Eight rubber straps, 60 mm wide, carry the drive from a fixed motor to a shaking exciter, and this hub holds their motor ends. It fits an IEC shaft of 48 mm diameter and 110 mm length with a 14 x 9 mm key, and should end flush with the shaft's tip. The straps are evenly spaced and lie against the side that faces the motor; each is held by two M10 screws, 30 mm apart, at 96 mm from the axis, and starts 78 mm from it. Torque is 148 N m running and 310 N m at peak, at 970 rpm. The hub must not creep along the shaft. Annual need: 40.

The shape is a slim hub with a wide disc, which would waste most of a solid bar. I have it sand-cast in ductile iron from a simple round pattern, then turned, broached and drilled.

The disc is 230 mm across and 16 mm thick, at the shaft's tip. Sixteen M10 threads go through it. They are tapped in the iron, so no nuts sit in the gap between the coupling's halves. The hub behind is 90 mm in diameter with a 5 mm root fillet, so it stays well inside the straps' 78 mm.

At 310 N m the key pushes with 310/0.024 = 12.9 kN. Over 86 mm of straight key and 3.5 mm of height that is 43 MPa, which the iron carries easily. An M10 set screw, 40 mm from the shaft's shoulder, presses on the key and stops creep; the wall there gives it 17 mm of thread.

The part in CadQuery (millimetres):

```python
"""Motor hub. Takes the IEC 180 shaft, 48 x 110 with a key of 14; z = 0 is the shaft's shoulder."""

import math

import cadquery as cq

MOTOR_KEY = (14, 9, 100, 5.5, 3.8)
HUB_ROOT_R = 5
DISC_D = 230
DISC_T = 16
MOTOR_HUB_D = 90
SET_SCREW_AT = 40
STRAPS = 8
CLAMP_R = 96
CLAMP_PITCH = 30
MOTOR_SHAFT_D = 48
MOTOR_SHAFT_L = 110
EDGE = 1
LEAD = 2


def strap_screws(z):
    radius = math.hypot(CLAMP_R, CLAMP_PITCH / 2)
    angle = math.degrees(math.atan2(CLAMP_PITCH / 2, CLAMP_R))
    screws = cq.Workplane("XY", origin=(0, 0, z))
    for side in (-1, 1):
        screws = screws.polarArray(radius, side * angle, 360, STRAPS).circle(10 / 2).extrude(-DISC_T)
    return screws


def keyway(d, key):
    """A hub's keyway toward +y."""
    depth = d / 2 + key[4]
    return cq.Workplane("XY").center(0, depth / 2).rect(key[0], depth).extrude(MOTOR_SHAFT_L)


bore, hub, rim, back = MOTOR_SHAFT_D / 2, MOTOR_HUB_D / 2, DISC_D / 2, MOTOR_SHAFT_L - DISC_T
body = (
    cq.Workplane("XZ")
    .moveTo(bore + LEAD, 0)
    .lineTo(hub - EDGE, 0)
    .lineTo(hub, EDGE)
    .lineTo(hub, back - HUB_ROOT_R)
    .tangentArcPoint((HUB_ROOT_R, HUB_ROOT_R))
    .lineTo(rim - EDGE, back)
    .lineTo(rim, back + EDGE)
    .lineTo(rim, MOTOR_SHAFT_L - EDGE)
    .lineTo(rim - EDGE, MOTOR_SHAFT_L)
    .lineTo(bore, MOTOR_SHAFT_L)
    .lineTo(bore, LEAD)
    .close()
    .revolve(360, (0, 0), (0, 1))
)
set_screw = cq.Workplane("XZ", origin=(0, hub, SET_SCREW_AT)).circle(10 / 2).extrude(hub)

result = (
    body.cut(keyway(MOTOR_SHAFT_D, MOTOR_KEY))
    .cut(strap_screws(MOTOR_SHAFT_L))  # tapped M10
    .cut(set_screw)  # tapped M10 for the set screw
)
```
